In an oil-filled 630 kVA transformer, a short circuit drives the low-voltage coil inward against the core. This part passes that force to one side of a core limb.

- Fill the space between the limb and the coil's former, so that the former's flat side can't move in.
- Limb: 150 mm wide; the side in question is flat over 170 mm.
- Former: its eye is 156 × 240 mm with 42 mm corner radii, centred on the limb, the flats in question being 156 mm apart. It is 420 mm high and stands midway in a core window 460 mm high.
- Force: 190 kN, spread over the former's flat and the middle 380 mm of its height.
- The coil works at 231 V; the limb is earthed.
- It goes in from above, before the top yoke closes the window.
- It is oven-dried, then stays in hot mineral oil for life.
- 1,800 a year.

The space to fill is (156 − 150) / 2 = 3 mm, so the packer is a plain 3 mm sheet, driven in without play. Any play would let the coil's flat bend inward before the limb stopped it.

The former is flat over 240 − 2 × 42 = 156 mm. The packer is just as wide: a narrower strip would leave part of the flat unsupported, and a wider one would run into the rounded corners. It also stays within the limb's 170 mm flat. At 420 mm high it backs the former from end to end and leaves 20 mm to each yoke.

The pressure is 190,000 / (156 × 380) = 3.2 MPa. Pressboard bears that easily, insulates the coil from the earthed limb, and soaks up oil after drying. A flat rectangle of one thickness is simply die-cut from sheet.

The model, in CadQuery:

```python
"""Limb packer. Driven in between the limb and a flat of the former."""

import cadquery as cq

PACKETS = ((150, 170), (130, 210), (100, 234))  # strip width, and the stack out to that packet
LIMB_W = PACKETS[0][0]
EYE_W = 156
EYE_D = 240
EYE_R = 42
COIL_H = 420
COIL_FLAT = EYE_D - 2 * EYE_R
PACKER_T = (EYE_W - LIMB_W) / 2

packer = cq.Workplane("XY").box(PACKER_T, COIL_FLAT, COIL_H)

result = packer
```
